Design the piece that sets the play between two gears in a robot's forearm drive. The pinion belongs to a motor-and-reducer unit, and the wheel's axis is fixed in the housing. Moving the unit sideways closes the mesh.

- The housing has a Ø158 bore, 21 deep, for this piece. Its far end is open round the motor, except for a ledge on the wheel's side, on which the piece rests.
- The unit centres in it with a Ø149.96 pilot, 15 long. Behind the pilot comes the motor, Ø138 over its corners.
- The unit's axis must be able to move at least 0.2 mm toward the wheel, in fine steps, with the motor in place.
- An M6 set screw in the housing, 10 mm below the bore's mouth, then locks the setting.
- Peak force from the gears: 24 kN, sideways.
- The gears are module 4 with a 20° pressure angle.

We need 300 a year.

A ring whose bore is off-centre does this with one piece: turning it moves the unit. The throw is 0.15, so half a turn shifts the axis by 0.30 mm and takes out 0.30 × 2 × tan 20° = 0.22 mm of play.

The outside is ground to 157.98, and the bore to 150 on a chuck set off by the throw. That leaves a wall of about 4 mm for the set screw to press on. The ring is 20 long, inside the 21 mm seat.

At the motor's end a 5 mm lip narrows the opening to Ø140, which still passes the motor. Its face has twelve Ø4 holes, so a pin can turn the ring from beside the motor. A groove next to the lip gives the grinding wheel its run-out.

The gear force spreads over 150 × 13 mm of bore, about 12 MPa, so S235 turned from hollow bar is enough.

CAD program (CadQuery, mm):

```python
"""Eccentric ring. z = 0 is the lip's face, at the motor's end; z rises toward the mouth of the housing's bore, which lies at z = 21."""

import cadquery as cq

J4_THROW = 0.15
ECCENTRIC_D = 158
CARTRIDGE_PILOT = 150
ECCENTRIC_L, ECCENTRIC_LIP, ECCENTRIC_LIP_BORE, ECCENTRIC_OUT = 20, 5, 140, ECCENTRIC_D - 0.02
HOLE_COUNT, HOLE_CIRCLE, HOLE_D, HOLE_DEPTH = 12, 149, 4, 3
ECCENTRIC_ROUGH, ECCENTRIC_RELIEF = CARTRIDGE_PILOT - 0.5, (CARTRIDGE_PILOT + 1, ECCENTRIC_LIP, ECCENTRIC_LIP + 2)


def rod(d, z0, z1):
    """A plain cylinder."""
    return cq.Workplane("XY", origin=(0, 0, z0)).circle(d / 2).extrude(z1 - z0)


inner, outer = cq.selectors.RadiusNthSelector(0), cq.selectors.RadiusNthSelector(-1)

body = (
    rod(ECCENTRIC_OUT, 0, ECCENTRIC_L)
    .cut(rod(ECCENTRIC_LIP_BORE, 0, ECCENTRIC_L))
    .cut(rod(ECCENTRIC_ROUGH, ECCENTRIC_LIP, ECCENTRIC_L))
)
body = body.faces("<Z").edges(inner).chamfer(0.5)
body = body.faces("<Z").edges(outer).chamfer(1)
body = body.faces(">Z").edges(outer).chamfer(0.5)
body = body.faces(">Z").edges(inner).chamfer(1)

body = body.cut(rod(CARTRIDGE_PILOT, ECCENTRIC_LIP, ECCENTRIC_L).translate((J4_THROW, 0, 0)))
body = body.cut(rod(*ECCENTRIC_RELIEF))

# Drilled holes that start on the lip's face
drill = (
    cq.Workplane("XZ")
    .polyline([(0, -0.5), (HOLE_D / 2, -0.5), (HOLE_D / 2, HOLE_DEPTH), (0, HOLE_DEPTH + 0.3 * HOLE_D)])
    .close()
    .revolve(360, (0, 0), (0, 1))
)
holes = (
    cq.Workplane("XY")
    .polarArray(HOLE_CIRCLE / 2, 0, 360, HOLE_COUNT)
    .eachpoint(drill.val(), useLocalCoordinates=True)
)

result = body.cut(holes)
```
